On a robot's wheel shaft, a belt pulley and the wheel's hub are clamped in one stack by a screw in the shaft's end. Something must keep them apart and pass the clamping force.

- The shaft is 29.97 mm in diameter and plain along this stretch. Nearer its end the wheel's key stands 3 mm proud; it is lifted out before the spacer goes on or off.
- Pulley and hub faces are 20 mm apart. Both bores are 30 mm with 0.5 mm chamfers and have a keyway 8 mm wide.
- The screw clamps with up to 14 kN.
- The stack turns at 115 rpm inside a panel opening 44 mm wide.
- It must slide on and off by hand when the pulley is changed.
- 200 a year, for dry indoor use.

This is a ring in compression, and its outside diameter is the real choice. At 35 mm, after chamfers and the keyway, about 160 mm² bears on the neighbours. Then 14 kN presses with under 90 MPa, well below the yield of 6061-T6. It also leaves 4.5 mm to each side of the panel opening, where a much thicker ring would risk rubbing.

The bore is 30.1 mm, 0.13 mm over the shaft, so that the ring slides by hand. It need not centre anything, because pulley and hub sit on the shaft themselves.

I turn it from bar and face it to 20 mm. The two faces must be parallel, or the clamped stack would bend the shaft. All edges have 0.3 mm chamfers, which keep burrs out of the joint.

CAD program (CadQuery, mm):

```python
"""Outer spacer."""

import cadquery as cq

EDGE = 0.3
WHEEL_W = 105
HALF_TRACK = 201
DISH_DEPTH = 1.5
HUB_END = WHEEL_W / 2 - DISH_DEPTH
SHAFT_D = 30
SPACER_D, SPACER_BORE = 35, SHAFT_D + 0.1
PULLEY_X, PULLEY_HUB_L, PULLEY_FLANGE, PULLEY_FACE = 108, 8, 1.5, 11
PULLEY_L = PULLEY_HUB_L + 2 * PULLEY_FLANGE + PULLEY_FACE
OUTER_SPACER_L = HALF_TRACK - HUB_END - PULLEY_X - PULLEY_L
outside = SPACER_D
bore = SPACER_BORE
length = OUTER_SPACER_L
edge = EDGE

result = (
    cq.Workplane("XY")
    .circle(outside / 2)
    .circle(bore / 2)
    .extrude(length)
    .edges("%CIRCLE")
    .chamfer(edge)
)
```
